This is the moving iron of a short-circuit magnet: 11.5 turns carry the breaker's current, and at 203 A the iron must start to move against a 3.1 N spring. All positions run back from the outer face of the yoke's front plate. The fixed core ends at 14 mm, the yoke's rear plate lies at 36 to 38 mm, and a stop in the case stands at 42.1 mm; the stroke is 7 mm in a sleeve of 8.2 mm bore. A plastic striker has a 2 mm rod and a head 3.6 mm across that lies from 30 to 31.6 mm, with a gate mark up to 0.5 mm high on its back; the spring, 3.5 mm across, presses on the head's front. The striker hits a contact arm after 4.3 mm. Yearly need: 300,000.

The piece must carry flux, slide freely and hold the striker's head. A round slug of C10C steel does this, cold-headed without undercuts and zinc-plated.

It is 8 mm across, 0.2 mm under the bore. The stroke sets its front face at 21 mm and the stop its tail at 42 mm, so it is 21 mm long. At 203 A the 7 mm gap sees about 0.42 T, a mean pull near 3 N, which matches the spring.

A pocket 3.8 mm wide and 10.6 mm deep takes the spring and the striker's head, and leaves a wall of 2.1 mm. A dimple in its floor, 2 mm wide and 0.7 deep, clears the gate mark, so the head sits flat.

When the striker hits, the tail still fills 1.7 mm of the 2 mm rear plate. At full stroke it has left the plate by 1 mm, so the last part of the travel relies on speed.

CAD program (CadQuery, mm):

```python
"""Release plunger."""

import cadquery as cq

RELEASE = dict(d=8, core=14, stroke=7, seat=30, end=42)  # its striker runs free for 4.3
POCKET_D, ROD_HEAD, PUSH_D, GATE_RELIEF = 3.8, 1.6, 2, 0.7

floor = -RELEASE["seat"] - ROD_HEAD
top = -RELEASE["core"] - RELEASE["stroke"]

result = (
    cq.Workplane("XY", origin=(0, 0, -RELEASE["end"]))
    .circle(RELEASE["d"] / 2)
    .extrude(top + RELEASE["end"])
    .faces(">Z")
    .workplane()
    .hole(POCKET_D, top - floor)
    .faces(">Z")
    .workplane()
    .hole(PUSH_D, top - floor + GATE_RELIEF)
)
```
